Third-stage wheel in the gear train of a model servo, where every gram counts.

- It sits on a steel pinion and passes it 0.28 N m at stall, reversing often. The pinion's end there has 13 teeth of module 0.4, shift +0.45, topped to 5.7 mm.
- Datum: top face of the gear below, z up. The pinion's step, on which the wheel rests, is at z = 0.45, and its end at z = 3.4.
- Driver: nine-tooth steel pinion, module 0.3, shift +0.45, 6.6 mm away, toothed from z = -0.2 to 3.35. Ratio 35:9.
- A shaft stands 8.6 mm away on the other side, with a radius of 3.03 mm.
- Fixed parts begin at z = 3.6.
- Greased, about 256 rpm; 20,000 a year.

The ratio and centre distance give 35 teeth of module 0.3, shifted -0.45 to match the driver. The tip diameter is then 10.83 mm, which passes the shaft with 8.6 - 3.03 - 5.42 = 0.15 mm to spare.

At stall the teeth carry 0.28 / 0.00525 = about 53 N. The wheel fills most of the height, with a 2.7 mm face, and its roots see about 53 / (2.7 x 0.3 x 0.28) = 234 MPa. That rules out plastic. 7075-T6 carries it at about a third of steel's weight, and a hard anodised skin slows wear.

The hole is broached to the shape of the pinion's 13 topped teeth, 0.02 mm tight. Torque passes by shape, and the press only holds the wheel in place. The hole is masked during anodising so that the press stays the same. The blank is turned, and the teeth are hobbed true to the hole.

The part in CadQuery (millimetres):

```python
"""Wheel C, the third-stage wheel. Heights here are measured from the servo's base, 22.8 mm below the brief's datum."""

from math import acos, cos, pi, radians, sin, tan
import cadquery as cq


class Gear:
    def __init__(self, module, teeth, shift, backlash, topping=0):
        self.module = module
        self.teeth = teeth
        self.shift = shift
        self.backlash = backlash
        self.topping = topping


PRESSURE_ANGLE = 20
SHIFT = 0.45
PINION_BACKLASH, WHEEL_BACKLASH = 0.015, 0.035  # the wheels' hard coat takes up half of the sum
WHEEL_B = Gear(0.3, 35, -SHIFT, WHEEL_BACKLASH)
WHEEL_C = WHEEL_B
PINION_C = Gear(0.4, 13, SHIFT, PINION_BACKLASH, 0.04)
WHEEL_C_Z = (23.25, 25.95)
STUB_C_D, SOCKET_C_D = 5.7, 4.7
PRESS = 0.02


def level(z):
    return cq.Workplane("XY", origin=(0, 0, z))


def polar(radius, angle):
    return radius * cos(angle), radius * sin(angle)


def tip_d(gear):
    return gear.module * (gear.teeth + 2 + 2 * gear.shift) - gear.topping


def root_d(gear):
    return gear.module * (gear.teeth - 2.5 + 2 * gear.shift)


def gear_outline(plane, gear, outside=None, inside=None):
    """Involute teeth, the first on +x, between two diameters: tip and root if none are given."""
    pressure = radians(PRESSURE_ANGLE)
    base = gear.module * gear.teeth / 2 * cos(pressure)
    tip, root = (outside or tip_d(gear)) / 2, (inside or root_d(gear)) / 2
    foot = max(base, root)
    middle = (foot + tip) / 2

    def half_tooth(radius):
        roll = acos(min(base / radius, 1))
        thickness = pi / 2 + 2 * gear.shift * tan(pressure) - gear.backlash / gear.module
        return thickness / gear.teeth + tan(pressure) - pressure - tan(roll) + roll

    pitch = 2 * pi / gear.teeth
    outline = plane.moveTo(*polar(root, -half_tooth(foot)))
    for at in (k * pitch for k in range(gear.teeth)):
        if foot > root:
            outline = outline.lineTo(*polar(foot, at - half_tooth(foot)))
        outline = (
            outline
            .threePointArc(polar(middle, at - half_tooth(middle)), polar(tip, at - half_tooth(tip)))
            .threePointArc(polar(tip, at), polar(tip, at + half_tooth(tip)))
            .threePointArc(polar(middle, at + half_tooth(middle)), polar(foot, at + half_tooth(foot)))
        )
        if foot > root:
            outline = outline.lineTo(*polar(root, at + half_tooth(foot)))
        outline = outline.threePointArc(polar(root, at + pitch / 2), polar(root, at + pitch - half_tooth(foot)))
    return outline.close()


def pinion_socket(plane, gear, stub_d, smallest):
    """The broached hole of a wheel, which grips the topped teeth of its pinion."""
    grip = Gear(gear.module, gear.teeth, gear.shift, gear.backlash + PRESS, gear.topping)
    return gear_outline(plane, grip, stub_d - PRESS, smallest)


gear = WHEEL_C
low, high = WHEEL_C_Z
socket = pinion_socket(level(low), PINION_C, STUB_C_D, SOCKET_C_D).extrude(high - low)
wheel = gear_outline(level(low), gear).extrude(high - low).cut(socket)

result = wheel
```
